- A folding bipod has a cross brace of two flat straps, joined by an M10 bolt at a knee in the middle. The knee must fold upward for transport but must not drop when the stand is in use. This part stops it.
- Straps: 25 mm wide, 4 mm thick, 451 mm from knee to outer pivot. They lap at the knee with a 2 mm washer between them, a stack of 10 mm.
- In use, each strap slopes 1 degree down from the knee.
- The knee's bolt has a 20 mm washer and nut on one side of the stack, and a head 16 mm across flats on the other.
- Load: a knock of 20 N downward on the knee.
- Outdoors, 20 a year.

A stop is needed that touches both straps when the knee sinks and leaves them free when it rises. A piece of angle on the knee's own bolt does this: its flange lies over both straps. At 20 a year I saw it from 30 x 15 x 3 mm 6061-T6 angle, drill one hole and powder coat it.

The 10.5 mm hole is 15.8 mm from the flange's outer face. That leaves 0.3 mm between flange and strap edge, so the knee stops just past straight. The flange reaches 12 mm beyond the web, enough to cover the 10 mm stack, and clears the bolt's head.

The length is 90 mm, 45 each side. A 20 N knock makes 20 x 902 / 4 = 4.5 N m at the knee, or 100 N at each end of the flange. At 8 mm from the web, over 20 mm of flange, that is 27 MPa.

The model, in build123d:

```python
"""Brace link. An angle on the knee's bolt; its flange lies over both straps, so that the knee can't fold downward."""

from build123d import *

BOLT_HOLE = 10.5
BRACE_W = 25
LINK_ANGLE, BRACE_LINK_L = (30, 15, 3), 90
ALONG_Y = Rot(-90, 0, 0)
BRACE_LINK_HOLE = LINK_ANGLE[2] + BRACE_W / 2 + 0.3

height, width, wall = LINK_ANGLE
with BuildPart() as link:
    with BuildSketch():
        Rectangle(height, wall, align=Align.MIN)
        Rectangle(wall, width, align=Align.MIN)
    extrude(amount=BRACE_LINK_L / 2, both=True)
    with Locations(Pos(BRACE_LINK_HOLE, 0, 0) * ALONG_Y):
        Hole(BOLT_HOLE / 2)

result = link.part
```
